Two nuts run on one ball screw spline shaft in a robot arm, and they bind unless they are in line. The lower nut's outer ring is already fixed in the frame. This part stands on the frame, carries the upper nut and centres it on the lower one.

Heights count from the frame's machined pad. The lower ring's body, 56 mm across, rises 8 mm above it. The upper nut's flange, 72 mm across, must sit at 36 mm, with its 56 mm body reaching 22 mm down. The frame has four M4 threads on a 64 mm circle, and the flange has matching holes. A neighbouring housing comes to within 39.5 mm of the shaft's axis. The lift force is 900 N at peak, up or down. 1,500 are needed each year.

Both rings have the same 56 mm body, so one straight bore can hold both. It is finished in a single pass on the lathe, and the two nuts are in line as long as the frame's pad is square to the shaft and both ends of the sleeve are square to its bore. So the foot is faced in the same chucking as the bore, and the top is then faced parallel to the foot. The lower ring enters by 8 mm, the upper by 22.

The sleeve is turned from aluminium tube, 36 mm long to put the flange at its height. The outside is 72 mm, like the flange, and clears the neighbouring housing by 3.5 mm. That leaves a wall of 8 mm. Four 4.5 mm holes run through it on the 64 mm circle, with 1.75 mm of metal to each side, so long M4 screws clamp flange and sleeve to the frame together. The peak of 900 N is less than 1 MPa on the ring's section. Chamfers of 0.7 mm lead the rings in.

The part in build123d (millimetres):

```python
"""Screw nut sleeve. One H7 bore takes the outer rings of both nuts, and so puts them in line."""

import math
from typing import NamedTuple
from build123d import *

DOWN = (0, 0, -1)
STANDS = (Align.CENTER, Align.CENTER, Align.MIN)
PITCH = {3: 0.5, 4: 0.7, 5: 0.8, 6: 1.0, 8: 1.25, 10: 1.5}
TAP_DRILL = {3: 2.5, 4: 3.3, 5: 4.2, 6: 5.0, 8: 6.8, 10: 8.5}
CLEAR = {3: 3.4, 4: 4.5, 5: 5.5, 6: 6.6, 8: 9.0}


class Holes(NamedTuple):
    """Like holes from one face. kind: drilled, tapped, reamed or sunk (a flat counterbore)."""

    name: str
    at: list
    way: tuple
    d: float
    depth: float
    kind: str = "drilled"
    through: bool = False


def polar(r, angles, z=None, about=(0, 0)):
    spots = [(about[0] + r * math.cos(math.radians(a)), about[1] + r * math.sin(math.radians(a))) for a in angles]
    return spots if z is None else level(spots, z)


def evenly(count, first=0):
    return [first + 360 * k / count for k in range(count)]


def level(spots, z):
    return [(x, y, z) for x, y in spots]


DECK_PAD = 418
NUT_BODY_D = 56
NUT_FLANGE_D = 72
SLEEVE_SCREWS = polar(32, evenly(4))
SCREW_SEAT = 454


def outline(profile):
    """The corners of a turned section; a third number breaks that corner by a chamfer."""
    points = []
    for before, here, after in zip([profile[-1], *profile], profile, [*profile[1:], profile[0]]):
        if len(here) == 2:
            points.append(here)
            continue
        for other in (before, after):
            share = here[2] / math.dist(here[:2], other[:2])
            points.append((here[0] + (other[0] - here[0]) * share, here[1] + (other[1] - here[1]) * share))
    return points


def turn(profile, mode=Mode.ADD):
    """Revolves a section of (radius, height) about z."""
    with BuildSketch(Plane.XZ) as section:
        Polygon(*outline(profile), align=None)
    revolve(section.sketch, Axis.Z, mode=mode)


def drill_depth(holes):
    """A blind thread or reamed hole is drilled deeper, for the tool's lead."""
    if holes.through or holes.kind in ("drilled", "sunk"):
        return holes.depth
    return holes.depth + (2 * PITCH[holes.d] if holes.kind == "tapped" else 1)


def core_drill(holes):
    return {"tapped": TAP_DRILL.get(holes.d), "reamed": holes.d - 0.2}.get(holes.kind, holes.d)


def drill(*table):
    for holes in table:
        with Locations(*(Plane(at, z_dir=holes.way).location for at in holes.at)):
            Cylinder(holes.d / 2, holes.depth, align=STANDS, mode=Mode.SUBTRACT)
            if drill_depth(holes) > holes.depth:
                Cylinder(core_drill(holes) / 2, drill_depth(holes), align=STANDS, mode=Mode.SUBTRACT)


def turned(profile, *holes):
    with BuildPart() as piece:
        turn(profile)
        drill(*holes)
    return piece.part


SLEEVE_H = SCREW_SEAT - DECK_PAD
NUT_SLEEVE = [(NUT_BODY_D / 2, 0, 0.7), (NUT_FLANGE_D / 2, 0, 0.5), (NUT_FLANGE_D / 2, SLEEVE_H, 0.5), (NUT_BODY_D / 2, SLEEVE_H, 0.7)]
NUT_SLEEVE_HOLES = Holes("nut screws", level(SLEEVE_SCREWS, SLEEVE_H), DOWN, CLEAR[4], SLEEVE_H, through=True)

result = turned(NUT_SLEEVE, NUT_SLEEVE_HOLES)
```
